Behind the turning head of a bomb disposal robot, a small housing must carry two rod antennas, each 388 mm tall with an M8 stud 9 mm long, and an emergency stop button that people will strike by hand; it needs a 22 mm panel hole and has a head 54 mm across and a 29 mm nut. M5 screws come through the head's back wall 24 mm above its foot, 8 and 36 mm to the left of the centre line, and the wires through a 14 mm hole 22 mm to the left and 21 mm up. The wall's lower edge is rounded by 20 mm. The head's turning axis lies on the centre line, 105 mm ahead of that wall, and the batteries, which the housing must pass as it swings, begin 173 mm from the axis, behind a dock whose top lies 13 mm below the head's foot; it works in rain, and 60 a year are needed.

The swing sets the outline. The pod is 139 mm wide and 58 mm deep, so its back is 163 mm from the axis. A square corner 77 mm to the side would reach 180 mm and hit the batteries. A 30 mm radius there brings it to 171 mm; the other back corner gets 24 mm.

I mill it from 6061, open below for wiring, to be closed by a flat lid on four M3 threads. The roof is 5 mm thick under the stop button, and 9 mm under the antennas so that their studs have full thread. The front wall is also 9 mm, threaded for the two M5 screws.

Two joints must keep rain out. The lid has no gasket, but it lies flat and goes on in flange sealant. Such a film is too thin for the front wall: the head's rounded edge falls away under the wire hole and leaves a gap of 0.9 mm at the hole's lowest point, and of 2.7 mm another 4 mm down. So I bed the front wall in silicone sealant, in one closed bead round the wire hole and both screws, whose holes also lead into the head. The bead is laid at least 4 mm thick below the wire hole, to fill the gap there, and the screws are tightened while it is wet.

The button sits at one end and the antennas at the other, so a hand that strikes it stays clear of the rods. The pocket leaves room round the 29 mm nut.

CAD program (CadQuery, mm):

```python
"""Rear pod. Carries the antennas and the stop button behind the head. X is forward, Z up."""

import cadquery as cq

PITCH = {3: 0.5, 4: 0.7, 5: 0.8, 6: 1, 8: 1.25, 10: 1.5, 12: 1.5, 16: 1.5}
POD_H, POD_DEPTH, POD_SCREWS, POD_WAY = 34, 58, [(8, 24), (36, 24)], (22, 21)
ANTENNAS, STOP_AT, POD_LID_SCREWS = [(-41, 60), (-18, 56)], (-30, -32), [(-5, -56), (-5, 71), (-53, -15), (-53, 35)]
POD_ROOF = 5
ANTENNA_STUD = 9
POD_WAY_D = 14
ALONG_X = "YZ"
ALONG_Z = "XY"


def block(x0, x1, y0, y1, height):
    return cq.Workplane("XY", origin=(x0, y0, 0)).box(x1 - x0, y1 - y0, height, centered=False)


def drilled(d, spots, mouth, end, plane=ALONG_Z):
    return cq.Workplane(plane).workplane(offset=mouth).pushPoints(spots).circle(d / 2).extrude(end - mouth)


def tapped(m, spots, mouth, end, plane=ALONG_Z):
    """A blind thread, with its tap drill two pitches deeper. A through thread is drilled(m, ...)."""
    tap_end = end + (2 if end > mouth else -2) * PITCH[m]
    return drilled(m, spots, mouth, end, plane).union(
        drilled(round(m - PITCH[m], 1), spots, end, tap_end, plane)
    )


def pod_shape():
    return (
        block(-POD_DEPTH, 0, -62, 77, POD_H)
        .edges("|Z and >X").fillet(3)
        .edges("|Z and <X and >Y").fillet(30)
        .edges("|Z and <X and <Y").fillet(24)
    )


result = (
    pod_shape()
    .faces(">Z").edges().chamfer(1)
    .cut(block(-48, -9, -50, 68, POD_H - ANTENNA_STUD).edges("|Z").fillet(9))
    .cut(block(-48, -9, -50, 48, POD_H - POD_ROOF).edges("|Z").fillet(9))
    .cut(drilled(8, ANTENNAS, POD_H, POD_H - ANTENNA_STUD))
    .cut(drilled(22.3, [STOP_AT], POD_H, POD_H - POD_ROOF))  # IEC 60947-5-1 panel hole
    .cut(tapped(3, POD_LID_SCREWS, 0, 8))
    .cut(drilled(5, POD_SCREWS, 0, -9, ALONG_X))
    .cut(drilled(POD_WAY_D, [POD_WAY], 0, -9, ALONG_X))  # at fitting, one bead of silicone goes round this hole and both screws
)
```
